- The solid insulation between the low- and high-voltage windings of an oil-filled transformer, and the core on which the high-voltage winding is wound.
- Inside: spacer sticks on the low-voltage winding, 240 mm across and 240.2 mm over their corners, leave channels for rising oil. The barrier slides over them.
- Outside: a winding of round wire, 350 mm high and 38 mm thick, wound straight onto it. Coils stand 335 mm apart and need 12 mm between them.
- The barrier must stand at least 20 mm past both ends of that winding. Press beams leave 400 mm for the whole coil.
- Voltage: 10 kV in service, 75 kV impulse.
- Hot mineral oil, about 100 °C. 600 a year.

A tube wound from insulating paper and baked fits this job. It has no seam for a flashover to follow, it soaks up oil, and its diameter needs only a mandrel.

The bore is 241.2 mm, 1 mm more than the sticks measure over their corners. At 240.2 mm the tube would have no play, and would jam on any winding that comes out slightly large. With 1 mm of play the winding inside still centres it within half a millimetre. The outside is 246 mm, which makes the wall 2.4 mm. With the winding's 38 mm on each side the coil reaches 322 mm, and neighbours on 335 mm centres keep 13 mm between them.

Wall and oil channel together put about 9 mm between the windings. An impulse of 75 kV then averages 75 / 9 = 8.3 kV/mm, which a test on the first coil has to confirm.

The tube takes the full 400 mm of height. It stands 25 mm past each end of the winding, so a discharge cannot take the short way round its edge.

CAD program (CadQuery, mm):

```python
"""Coil barrier. The HV winding is wound on it; oil rises between it and the LV winding."""

import cadquery as cq

COIL_H = 400
COIL_D = (162, 168, 228, 246, 322)  # former, LV winding, barrier, HV winding
OIL_DUCT = 6

outer = COIL_D[3]
bore = COIL_D[2] + 2 * OIL_DUCT + 1.2  # 0.2 for the corners of the sticks, and 1 of play to slide over them
long = COIL_H

result = cq.Workplane("XY").circle(outer / 2).circle(bore / 2).extrude(long)
```
